The thumb presses this button to fill and empty a pipette, hundreds of times a day and in gloves. It sits in the middle of a setting wheel that turns round it. Heights are from the cap beneath the wheel.
- Travel: 1 mm straight down; force up to 5 N.
- Wheel: a well 16.8 mm across, floor at 5.5 mm, rim at 7.2 mm. The two must not rub.
- Guide column in the well: hexagonal head, 10.4 mm over its corners, top at 6.85 mm. Its bore is 4.6 mm across down to 4.0 mm. At its foot, from 1.3 mm down to -1.2 mm, a bore of 2.7 mm guides the stem.
- Steel stem from below: 2.5 mm across, ending at 8.0 mm. The button must stay on it.
- Return spring round the stem: 3.0 mm inside, 3.5 mm outside, its upper end at 5.3 mm.
- Wiped with 70% ethanol.
- Quantity: 10,000 a year.

The button needs a broad, comfortable top on a narrow guide, so it is a shallow cap with a hub in its middle. It is moulded in PP, which ethanol does not attack. PP also stretches without cracking: the hub's 2.42 mm hole is opened by 0.08 mm on the stem, or 3.3%, and grips it.

The hub is moulded 4.4 mm across. The stem widens it by about 0.05 mm, which leaves (4.6 - 4.45) / 2 = 0.075 mm of clearance all round in the column. It ends at 5.3 mm, where its lower face takes the spring, and a small chamfer leads it into the bore.

The cap is 16.4 mm across, 0.2 mm clear of the wheel all round. Its skirt starts at 7.0 mm, just below the wheel's rim, so no open gap shows from the side at rest. Pressed, the skirt is still 0.5 mm above the well's floor, and the underside is 8.0 - 1 - 6.85 = 0.15 mm above the column's head. A press on the edge tilts the button, but the column holds the hub at 6.85 mm and the stem at -1.2 mm: the slope is at most (0.075 + 0.1) / 8.05 = 0.022, which takes 5.2 x 0.022 = 0.11 mm of that at the head's corners.

The top is dished by 0.3 mm to centre the thumb, and its edge is rounded.

CAD program (OpenSCAD, mm):

```openscad
// Button.

$fn = 96;

BUTTON_D = 16.4;
BUTTON_H = 9.4;
STEM_D = 2.5;
BUTTON_SKIRT = 7;
BUTTON_ROOF = 8;
HUB_D = 4.4;
HUB_Z = 5.3;

DISH_R = 5.5;      // radius of the dished top
DISH_DEPTH = 0.3;
STEPS = 32;        // segments in each curve of the profile

r = BUTTON_D / 2;
hub = HUB_D / 2;
hole = STEM_D / 2 - 0.04;

// The dish is a shallow arc, level at the axis
dish_angle = 2 * atan(DISH_DEPTH / DISH_R);
dish_sphere_r = DISH_R / sin(dish_angle);
dish = [for (i = [0 : STEPS])
    let (a = dish_angle * i / STEPS)
    [dish_sphere_r * sin(a), BUTTON_H - DISH_DEPTH + dish_sphere_r * (1 - cos(a))]];

// The rim is a cubic curve that leaves the dish smoothly and turns down to the skirt
function span(v) = abs(v[0]) + abs(v[1]);
function bezier(a, b, c, d, t) =
    pow(1 - t, 3) * a + 3 * t * pow(1 - t, 2) * b + 3 * t * t * (1 - t) * c + pow(t, 3) * d;

rim_start = [DISH_R, BUTTON_H];
rim_end = [r - 0.05, 7.5];
start_dir = [cos(dish_angle), sin(dish_angle)];
end_dir = [0.05, -1];
reach = span(rim_end - rim_start) / 3;
rim = [for (i = [1 : STEPS])
    bezier(rim_start,
           rim_start + start_dir * reach / span(start_dir),
           rim_end - end_dir * reach / span(end_dir),
           rim_end,
           i / STEPS)];

module button() {
    rotate_extrude()
        polygon(concat(dish, rim, [
            [r, BUTTON_SKIRT],
            [r - 1.2, BUTTON_SKIRT],
            [r - 1.6, BUTTON_ROOF],
            [hub, BUTTON_ROOF],
            [hub, HUB_Z + 0.4],
            [hub - 0.2, HUB_Z],
            [hole, HUB_Z],
            [hole, BUTTON_ROOF],
            [0, BUTTON_ROOF]
        ]));
}

button();
```
